Three colour lamps sit in the middle of a controller's circuit board, and their mixed light has to show on top of the case. Heights count from the board's upper face. The case's deck has its underside at 5 mm and a trim disc on it ends at 7.5 mm; both have a 23.3 mm hole on the axis. The window goes in from below before the board is fitted, and the board keeps a ring free of parts for it. A neighbouring button's flange begins 15.7 mm from the axis. Up to 7 mm may stand above the trim disc. The controller is worn on the hand and gets laid face down on tables, so this part takes the knocks. One goes into each of 100,000 controllers a year.

Light and knocks together point to polycarbonate, frosted so that three separate lamps read as one glow. It is injection-moulded, and parted at the flange.

The part is a domed cap 23 mm across, which leaves 0.15 mm a side in the holes. It rises 4 mm above the trim disc, so a flat surface meets the dome first. The wall is 1.3 mm in the crown.

A skirt runs down to the board round the lamps. It is as translucent as the dome, so some of their light passes through it into the case under the deck. It carries a push on the dome straight to the board. A flange, 26 mm across and 1.2 mm thick, lies under the deck and stops the dome from being pulled out. It stays well clear of the button's flange. Held between deck and board, the window needs no glue or screws.

The part in build123d (millimetres):

```python
"""Light dome. A frosted window whose skirt stands on the board round the three lamps. The board's upper face is at z = 10."""

import math
from build123d import *

DRAFT = 1  # degrees
BOARD_T = 1
DECK_Z = 15
DIAL_Z = 16.5
DIAL_T = 1
DOME_D, DOME_RISE, DOME_WALL, DOME_FLANGE_D = 23, 4, 1.3, 26
CONTROL_Z = 9


def lean(height):
    """What a drafted wall of that height leans."""
    return abs(height) * math.tan(math.radians(DRAFT))


foot, top = CONTROL_Z + BOARD_T, DIAL_Z + DIAL_T
outer, inner, flange = DOME_D / 2, DOME_D / 2 - DOME_WALL, DOME_FLANGE_D / 2
with BuildPart() as dome:
    with BuildSketch(Plane.XZ):
        with BuildLine():
            Polyline((inner - lean(top - foot), top - 0.5), (inner, foot), (outer - lean(DECK_Z - foot), foot), (outer, DECK_Z - 1.2), (flange, DECK_Z - 1.2), (flange, DECK_Z), (outer, DECK_Z), (outer, top))
            TangentArc((0, top + DOME_RISE), (outer, top), tangent=(1, 0))
            Line((0, top + DOME_RISE), (0, top + DOME_RISE - DOME_WALL))
            TangentArc((0, top + DOME_RISE - DOME_WALL), (inner - lean(top - foot), top - 0.5), tangent=(1, 0))
        make_face()
    revolve(axis=Axis.Z)

result = dome.part
```
